- The outer segment of a robot's index, middle or ring finger. Guests touch it in a handshake.
- Datum: its joint with the inner segment; x toward the palm, y across the finger, z back toward the knuckle.
- Inner segment: 17 mm thick, 19 mm wide, rounded to 8.6 mm radius about the joint. It has a 9.5 mm gap for this piece and holds a 2 mm pin on the axis, on which this piece turns.
- A steel link 1.5 mm thick, with eyes 4.8 mm across, curls the piece. It pulls on a 2 mm knurled pin, 8 mm long, at x 3.8, z -3.2, which this piece must hold.
- Load: 3.5 N at the fingertip.
- The finger should end 40 to 55 mm beyond the joint.
- Needed: 240 a year, for indoor use.

Skin contact asks for a rounded, tapering shape, and the joint for a narrow tongue with crossing holes. Resin printing gives both in one piece.

The tongue is 9 mm wide, 0.25 mm a side in its gap, with an 8 mm radius. Its 2.25 mm hole turns freely on the joint's pin, while the link pin's hole is 1.94 mm and grips the knurl. A 2 mm slot in the middle takes the link.

With the finger straight, the link pulls on a lever of only 3.1 mm: 3.5 × 47/3.1 = 53 N. The pin spreads that over 6 × 2 mm of resin, about 4.4 MPa.

The outer body starts 9.1 mm from the axis, 0.5 mm clear of the inner segment, at the same 17 × 19 mm section. It tapers over 37.9 mm, to end 47 mm from the axis, and bends 6.4 mm toward the palm, so that the tip meets an object with its pad.

The model, in FreeCAD:

```python
"""Finger tip."""

import math
import FreeCAD as App
import Part
from FreeCAD import Vector

CRANK = 5
FINGER_RANGE = 80
Y = Vector(0, 1, 0)


def peg(at, along, d, length):
    return Part.makeCylinder(d / 2, length, at, along)


def block(x0, x1, y0, y1, z0, z1):
    return Part.makeBox(abs(x1 - x0), abs(y1 - y0), abs(z1 - z0), Vector(min(x0, x1), min(y0, y1), min(z0, z1)))


def rounded_rectangle(centre, width, height, radius):
    x, y = width / 2 - radius, height / 2 - radius
    corners = [(x, y), (-x, y), (-x, -y), (x, -y)]
    arcs = [
        Part.makeCircle(radius, centre + Vector(cx, cy, 0), Vector(0, 0, 1), 90 * i, 90 * (i + 1))
        for i, (cx, cy) in enumerate(corners)
    ]
    edges = []
    for i, arc in enumerate(arcs):
        following = arcs[(i + 1) % 4]
        edges.append(arc)
        edges.append(Part.makeLine(arc.valueAt(arc.LastParameter), following.valueAt(following.FirstParameter)))
    return Part.Wire(edges)


FINGER_W = 19
FINGER_T = 17
TONGUE_W = 9
PIN_GRIP = 0.06  # a knurled pin's hole is so much under size
HALF_SWING = math.radians(FINGER_RANGE / 2)
ANCHOR = Vector(-CRANK * math.cos(HALF_SWING), 0, -CRANK * math.sin(HALF_SWING))  # the link's pin in the hand, from the knuckle
TIP_PIN = Vector(-ANCHOR.x, 0, ANCHOR.z)  # its pin in the tip, from the middle joint
length = 47

rows = [(0, 1, 0), (0.3, 0.98, 0.3), (0.6, 0.92, 2), (0.82, 0.82, 4.2), (0.94, 0.62, 5.6), (1, 0.3, 6.4)]  # share of the length, of the section, and the curl
sections = []
for along, size, curl in rows:
    centre = Vector(curl, 0, -9.1 - along * (length - 9.1))
    sections.append(rounded_rectangle(centre, FINGER_T * size, FINGER_W * size, (6 + 1.5 * along) * size))
tip = Part.makeLoft(sections, True, False, False, 8)

# the tongue: a round head of radius 8 on a shank 15 wide
y0 = -TONGUE_W / 2
shoulder = -math.sqrt(8**2 - 7.5**2)
right, left = Vector(7.5, y0, shoulder), Vector(-7.5, y0, shoulder)
head = Part.Arc(right, Vector(0, y0, 8), left).toShape()
shank = Part.makePolygon([left, Vector(-7.5, y0, -11), Vector(7.5, y0, -11), right])
tongue = Part.Face(Part.Wire([head] + shank.Edges)).extrude(Y * TONGUE_W)

part = tip.fuse(tongue).removeSplitter()
part = part.cut([
    block(-3, 10, -1, 1, -6.5, 10),
    peg(Vector(0, -5, 0), Y, 2.25 , 10),
    peg(TIP_PIN - Y * 5, Y, 2 - PIN_GRIP, 10),
])

result = part.removeSplitter()
Part.show(result)
```
